The lithium cell of a toy drone sits in an ABS tub, and this part closes the tub for good, so that no child reaches the cell.

Measure from the tub's rim, up positive, in mm. The tub is 28 × 37 outside with 2.2 corners, and its walls are 0.9 thick. The cell's top lies at −0.7, and it may swell up to the rim. In the middle of the front wall a notch, 5.0 wide at its foot and 5.75 at the rim, where it is open, holds a plug whose top is at −2.0.

The closed pack slides forward into the drone under two rails at +1.4, often at a slight angle. Quantity is 200,000 a year.

Closing for good means a weld, and a weld needs like plastics, so the lid is moulded in ABS too.

The plate matches the tub's outline, 28 × 37 mm, and is 1.1 mm thick. That leaves 0.3 mm under the rails, less the weld's film of under 0.1 mm: enough to slide without rattling much. The front edge is bevelled, 0.7 mm long and 0.4 mm high, so that a tilted pack still finds its way under them.

Below, a step 0.9 mm wide and 0.5 mm deep runs round just inside the tub's walls with 0.1 mm of play. It centres the lid while it is welded. The step keeps to the edge, so the middle stays free for the cell to swell.

The weld is ultrasonic, and a plate that lay flat on the tub's rim would have no ridge to melt, so it couldn't be trusted to stay shut. The plate's underside therefore has a sharp ridge, 0.5 mm wide at its root and 0.25 mm high, along the middle of the tub's wall and broken for 6.2 mm at the notch. While the lid still stands on this ridge, 0.25 mm of the step is already in the tub and keeps it centred. Melted, the ridge spreads over the wall to a film of less than 0.1 mm, so the lid still clears the rails.

At the front a tongue, 5 mm wide and 1.9 mm deep, reaches into the notch, down to 0.1 mm above the plug, or just under 0.2 mm with the weld's film. It leaves only slits of less than 0.4 mm at its sides and keeps the plug down.

The part in FreeCAD (millimetres):

```python
"""Battery lid, drawn where it sits in the drone: the tub's rim is at z = 19.5 (LID_Z), and the front looks along +y."""

import math
import FreeCAD as App
import Part
from FreeCAD import Vector

WALL = 0.9  # the least that ABS fills
SLIP = 0.1
BELLY_Z = 8.5
CELL_T = 8
CELL_SWELL = 0.7
TAPE_T = 0.5
CASE_W, CASE_FRONT, CASE_REAR, CASE_CORNER_R, CASE_Z = 28, 19.1, -17.9, 2.2, BELLY_Z + WALL
CELL_Z = CASE_Z + WALL + TAPE_T
LID_Z = CELL_Z + CELL_T + CELL_SWELL
LID_T, STEP_W, STEP_H = 1.1, 0.9, 0.5
RIDGE_W, RIDGE_TIP, RIDGE_H, RIDGE_GAP = 0.5, 0.05, 0.25, 6.2  # the gap clears the notch, 5.75 wide at the rim
BEVEL_L = 0.7
BEVEL_H = 0.4
POWER_Z = 15.8
POWER_PLUG_H = 3.4
PLUG_NECK_W = 5


def case_outline(inset, r, z):
    """Wire of the case's rounded outline, moved inwards by inset, with corner radius r."""
    x, front, rear = CASE_W / 2 - inset, CASE_FRONT - inset, CASE_REAR + inset
    k = r * (1 - math.sqrt(0.5))

    def line(x1, y1, x2, y2):
        return Part.LineSegment(Vector(x1, y1, z), Vector(x2, y2, z)).toShape()

    def arc(x1, y1, x2, y2, x3, y3):
        return Part.Arc(Vector(x1, y1, z), Vector(x2, y2, z), Vector(x3, y3, z)).toShape()

    return Part.Wire([
        line(-x + r, rear, x - r, rear),
        arc(x - r, rear, x - k, rear + k, x, rear + r),
        line(x, rear + r, x, front - r),
        arc(x, front - r, x - k, front - k, x - r, front),
        line(x - r, front, -x + r, front),
        arc(-x + r, front, -x + k, front - k, -x, front - r),
        line(-x, front - r, -x, rear + r),
        arc(-x, rear + r, -x + k, rear + k, -x + r, rear),
    ])


def make_battery_lid():
    lid = Part.Face(case_outline(0, CASE_CORNER_R, LID_Z)).extrude(Vector(0, 0, LID_T))
    top = LID_Z + LID_T
    bevel = Part.makePolygon([
        Vector(-CASE_W / 2, CASE_FRONT - 2 * BEVEL_L, top + BEVEL_H),
        Vector(-CASE_W / 2, CASE_FRONT + BEVEL_L, top - 2 * BEVEL_H),
        Vector(-CASE_W / 2, CASE_FRONT + BEVEL_L, top + BEVEL_H),
        Vector(-CASE_W / 2, CASE_FRONT - 2 * BEVEL_L, top + BEVEL_H),
    ])
    lid = lid.cut(Part.Face(bevel).extrude(Vector(CASE_W, 0, 0)))

    # step that centres the lid for welding
    outer, inner = [
        Part.Face(case_outline(inset, CASE_CORNER_R - WALL, LID_Z)).extrude(Vector(0, 0, -STEP_H))
        for inset in (WALL + SLIP, WALL + SLIP + STEP_W)
    ]
    step = outer.cut(inner)

    # ridge that melts in the weld, drawn as moulded, so it enters the tub's rim here
    lofts = []
    for side in (-1, 1):
        wires = []
        for z, width in ((LID_Z - RIDGE_H, RIDGE_TIP), (LID_Z, RIDGE_W)):
            inset = (WALL + side * width) / 2
            wires.append(case_outline(inset, CASE_CORNER_R - inset, z))
        lofts.append(Part.makeLoft(wires, True, True))
    ridge = lofts[0].cut(lofts[1])
    ridge = ridge.cut(Part.makeBox(RIDGE_GAP, 2 * WALL, 2 * WALL,
                                   Vector(-RIDGE_GAP / 2, CASE_FRONT - WALL, LID_Z - WALL)))

    # closes the notch over the plug
    tab_w, tab_h = WALL + 0.3, LID_Z - POWER_Z - POWER_PLUG_H / 2 - SLIP
    tab = Part.makeBox(PLUG_NECK_W, tab_w, tab_h,
                       Vector(-PLUG_NECK_W / 2, CASE_FRONT - tab_w, LID_Z - tab_h))

    return lid.fuse(step).fuse(ridge).fuse(tab).removeSplitter()


result = make_battery_lid()
Part.show(result)
```
